A thin sheet closes the lower half of a cabinet's rear and stops the body leaning sideways. Please design it.

It stands in a groove 4.8 mm wide and 8 deep in the floor panel, and its edges run in matching grooves in the two sides. The side grooves' floors are 1,066 mm apart. Take heights from the floor of the lower groove. At 825.5 the sheet meets the web of a joining strip, whose slot is 4.4 mm wide. It is fixed to the rear edges of a deck and a shelf with 3.5 mm countersunk screws, heads 7 mm across, at heights 215 and 535, on the centreline and 300 mm either side. Deck and shelf hold 15 kg each and may hang part of that on it.

The floor panel is pushed on last, after the screws are tight, and must still close fully. 800 a year.

Bracing needs a sheet that is stiff in its own plane, not a thick one. MDF 4 mm thick does that and slips into both the 4.8 mm grooves and the 4.4 mm strip.

The width is 1,062 mm, so 2 mm is free at each side for cutting errors and assembly. The height is 824.5 mm, 1 mm less than the space. That gap belongs at the foot: the sheet is already screwed fast when the floor panel goes on, and a sheet that touched the groove's floor would hold the joint open.

Six 4 mm holes, countersunk to 7 mm, let the screws sit flush. They tie the sheet to deck and shelf, so it also helps to hold up their rear edges. It is sawn and drilled, with no routing.

CAD program (OpenSCAD, mm):

```openscad
// Lower back, drawn with its lower edge at zero, which is 1 mm above the floor of the lower groove.

$fn = 96;

WIDTH = 1100;
FRAME = 25;  // sides, corners, top and bottom
BOARD = 18;  // deck and shelves, of veneered plywood, as MDF would creep over this span
SHELF_PITCH = 320;
FIXED_SHELVES = 2;  // four shelves with the deck and the adjustable one
BACK_T = 4;
GROOVE_D = 8;
GROOVE_PLAY = 2;
BACK_FOOT_PLAY = 1;  // under the lower back, so that the bottom seats on the sides
STRIP_H = 20;
STRIP_WALL = 1;
BACK_SCREW_X = [-300, 0, 300];
LEG_H = 150;
PAD_T = 3;
GAP = 2;  // round the fronts
REVEAL = 6;  // between doors and drawers
FRONT_H = 202;
CLEARANCE = 0.5;  // over a screw's size
INNER = WIDTH / 2 - FRAME;
BASE_Z = PAD_T + LEG_H;
FLOOR_Z = BASE_Z + FRAME;
DOOR_Z = FLOOR_Z + GAP + FRONT_H + REVEAL;
DECK_Z = DOOR_Z - REVEAL / 2;  // heights of deck and shelves are to mid-thickness
SHELF_Z = [for (n = [1:FIXED_SHELVES]) DECK_Z + n * SHELF_PITCH];
STRIP_Z = SHELF_Z[1] - BOARD / 2 - STRIP_H;  // just under the second shelf
BACK_W = 2 * (INNER + GROOVE_D - GROOVE_PLAY);
LOWER_BACK_Z = FLOOR_Z - GROOVE_D + BACK_FOOT_PLAY;
LOWER_BACK_H = STRIP_Z - STRIP_WALL / 2 - LOWER_BACK_Z;

BACK_SCREWS = [for (z = [DECK_Z, SHELF_Z[0]], x = BACK_SCREW_X) [x, z - LOWER_BACK_Z]];

eps = 0.01;

// Countersunk clearance holes.
module screw_holes(d, spots) {
    for (p = spots)
        translate([p[0], BACK_T, p[1]])
            rotate([-90, 0, 0]) {
                translate([0, 0, -BACK_T - eps])
                    cylinder(h = BACK_T + 2 * eps, d = d + CLEARANCE);
                // 90 degree head, 2 * d wide at the face
                translate([0, 0, -d])
                    cylinder(h = d + eps, r1 = 0, r2 = d + eps);
            }
}

difference() {
    translate([-BACK_W / 2, 0, 0])
        cube([BACK_W, BACK_T, LOWER_BACK_H]);
    screw_holes(3.5, BACK_SCREWS);
}
```
